- A transformer's oil leaves the tank through three valves and returns through three more. This pipe joins one set of three to the outside cooler's pipework.
- Datum: the pipe's middle. The three branches stand at −600, 0 and +600 mm, all on the tank's side.
- Each branch is a square-sawn pipe of 60.3 mm outside, whose end lies 26.9 mm from the header's axis.
- Each end carries a DN80 flange, with its outer face at ±987 mm. It is bored 89.1 mm and has a gasket rebate 3.2 mm deep.
- About 12 m³ of oil an hour, at up to 85 °C and 2 bar.
- Two a transformer, 120 a year.

DN80 flanges at both ends call for DN80 pipe, 88.9 × 4 mm in mild steel, sawn to length. Its bore of 80.9 mm passes 12 m³ an hour at 0.65 m/s. At 2 bar the plain wall carries 0.2 × 80.9/(2 × 4) = 2 MPa.

- **Length.** 1,974 − 2 × (3.2 + 4) = 1,959.6 mm. Each end stops 4 mm short of the flange's rebate, so the inner weld stays below the gasket's seat.
- **Ports.** Three holes of 60.5 mm go through the tank-side wall only. The branches enter them with 0.2 mm of play, so their ends can stay square and need no saddle cut. In return each branch stands up to 13.5 mm into the bore, which I accept at this low speed.
- **Cutting.** All three ports are cut in one clamping on a portal machine, since the pipe is too long for the ordinary mill. They have to meet three valves that are already fixed to the tank.

Paint follows the welding.

The part in build123d (millimetres):

```python
"""Header pipe."""

from build123d import *

SEAL_GAP = 3.2
WELD_PLAY = 0.2  # a pipe in the hole that it is welded into
DN50 = (60.3, 3.6)
DN80 = (88.9, 4)
HEADER_L = 1974
PORT_XS = (-600, 0, 600)
HEADER_PIPE_L = HEADER_L - 2 * (SEAL_GAP + DN80[1])  # set back in its flanges for the inner weld


def drill(places, d, depth):
    """Holes in the part being built, each going in against the z of its place."""
    with Locations(*places):
        Cylinder(d / 2, depth, align=(Align.CENTER, Align.CENTER, Align.MAX), mode=Mode.SUBTRACT)


def bore_of(size):
    return size[0] - 2 * size[1]


with BuildPart() as part:
    with BuildSketch(Plane.YZ):
        Circle(DN80[0] / 2)
        Circle(bore_of(DN80) / 2, mode=Mode.SUBTRACT)
    extrude(amount=HEADER_PIPE_L / 2, both=True)
    drill([(x, 0, 0) for x in PORT_XS], DN50[0] + WELD_PLAY, DN80[0])

result = part.part
```
